On top of a plastic bearing tower inside a mower's dry chassis, this part stops water that creeps up past the bearings. The tower is 27 mm across at its top face (z 0) and widens downward by 0.6° a side; from it a turning stem with a 14 mm clip and a 6 mm magnet rises to z 21, and drops 10 mm when the mower is lifted. A sensor beside the tower must read the magnet through the part. A circuit board's edge passes 18 mm from the axis, the chassis wall comes within 16 mm of it on another side, a lid lies at z 26, and the yearly need is 40,000.

The part must seal on a moulded tower, come off for service and let a magnetic field through. A soft cap of injection-moulded TPE does all three without a clamp or a separate seal.

Its skirt reaches 8 mm down the tower. The bore is 26.6 mm on a 27 mm tower, so it is stretched by 1.5 % and grips all round. A shoulder inside lands on the tower's top face and sets the height.

The ceiling is at 22.3 mm, 1.3 mm above the magnet at its highest. The outside ends at 24 mm, 2 mm under the lid. At 30 mm across, the skirt keeps 3 mm from the board. The chassis wall is closer: 1 mm from the skirt as moulded, and about 0.8 mm once the tower has stretched it. That is enough, as neither moves, but it leaves no room for a thicker skirt.

The outside narrows toward the top, and the inside above the shoulder toward its ceiling. The 8 mm that grip the tower are parallel, but short and soft enough to slip off the core, so the mould opens in a straight line.

The model, in FreeCAD:

```python
"""Caster cap."""

import FreeCAD as App
import Part
from FreeCAD import Vector


def turned(*profile):
    """A solid of revolution about Z through (radius, height) points."""
    points = [Vector(r, 0, z) for r, z in profile]
    face = Part.Face(Part.makePolygon(points + points[:1]))
    return face.revolve(Vector(0, 0, 0), Vector(0, 0, 1), 360)


result = turned((0, 24), (13, 24), (14.6, 22.5), (15, -8), (13.3, -8), (13.3, 0), (12, 0), (11.75, 22.3), (0, 22.3))
Part.show(result)
```
